Inside a robot's round base, two cable bundles roll back and forth as the waist turns ±170°. This part is the surface they lie on. Angles run anticlockwise from above, heights from the mounting face.

- Bundles: Ø20 at radius 102 and Ø26 at radius 131. They leave a fixed clamp at 135°, run clockwise, and lift off to fold back anywhere between 35° and −135°.
- Lying surface: height 46, level with the clamp's seat.
- The bundles' feed comes in below the surface at about −115°, runs clockwise and must climb to the clamp.
- Base floor: height 10, with M5 threads at radius 121.5, at 120, 70, 20, −35, −85 and −145°.
- Free room at that height: radius 90 to 151. A rib 16 wide stands under the clamp.
- Dry space with a little dust; constant rubbing; 300 a year.

Cables rub here at every turn of the waist, so the surface is acetal, which is smooth and slides well. A flat ring can be routed from 6 mm sheet without a mould, and the router also sinks the screw holes. A laser can't do that, and it drives formaldehyde out of acetal.

It spans radius 93 to 146, which leaves 3 mm to the inner wall and 5 mm to the outer one. It runs from 128° clockwise to −150°, so the bundles lift off at least 15° before the end. The missing 82° is where the feed climbs to the clamp.

With its top at height 46, the underside is 30 mm above the floor, on six spacer sleeves 8 mm across and 30 mm long, and the 26 mm bundle passes beneath. The larger bundle rolls directly over the screw circle, so all six holes are countersunk and the heads lie flush. The four corners are rounded to 6 mm in plan. The cables also cross the edges of the top and the underside at the tray's ends, and sharp edges would chafe them, so these are rounded to 1 mm all round. For the underside's edges the ring is turned over on the router.

The part in OpenSCAD (millimetres):

```openscad
// Harness tray. Its underside lies on z = 0, which is height 40 in the base; only TRAY_THREADS counts from the mounting face.

$fn = 96;
eps = 0.01;

CLEAR = 5.5;  // M5
TRAY_R = [93, 146];
TRAY_ARC = [-150, 128];
TRAY_T = 6;
TRAY_CORNER = 6;
TRAY_EDGE = 1;  // underside and top, to spare the cables that cross them
TRAY_POST_R = 121.5;
TRAY_POST_ANGLES = [120, 70, 20, -35, -85, -145];
COUNTERSINK = 11.2;

// Centres of the corner rounds, and their angles from the end faces
corner_r = [TRAY_R[0] + TRAY_CORNER, TRAY_R[1] - TRAY_CORNER];
corner_a = [for (r = corner_r) asin(TRAY_CORNER / r)];

module section(x0, x1) {
    offset(r = TRAY_EDGE) offset(delta = -TRAY_EDGE)
        translate([x0, 0]) square([x1 - x0, TRAY_T]);
}

// Round disc with the tray's rounded edges
module corner(r, angle) {
    rotate([0, 0, angle]) translate([r, 0, 0])
        rotate_extrude()
            intersection() {
                section(-TRAY_CORNER, TRAY_CORNER);
                translate([0, -1]) square([TRAY_CORNER + 1, TRAY_T + 2]);
            }
}

// One end of the tray; way is the direction from its end face into the tray
module tray_end(angle, way) {
    hull() {
        corner(corner_r[0], angle + way * corner_a[0]);
        corner(corner_r[1], angle + way * corner_a[1]);
        corner(corner_r[1], angle + way * corner_a[0]);
    }
}

module tray_body() {
    rotate([0, 0, TRAY_ARC[0] + corner_a[0]])
        rotate_extrude(angle = TRAY_ARC[1] - TRAY_ARC[0] - 2 * corner_a[0], $fn = 360)
            section(TRAY_R[0], TRAY_R[1]);
    tray_end(TRAY_ARC[0], 1);
    tray_end(TRAY_ARC[1], -1);
}

module countersunk_hole() {
    sink = (COUNTERSINK - CLEAR) / 2;  // 90 degree countersink
    translate([0, 0, -eps]) cylinder(d = CLEAR, h = TRAY_T + 2 * eps);
    translate([0, 0, TRAY_T - sink])
        cylinder(r1 = CLEAR / 2, r2 = COUNTERSINK / 2 + eps, h = sink + eps);
}

difference() {
    tray_body();
    for (angle = TRAY_POST_ANGLES)
        rotate([0, 0, angle]) translate([TRAY_POST_R, 0, 0]) countersunk_hole();
}
```
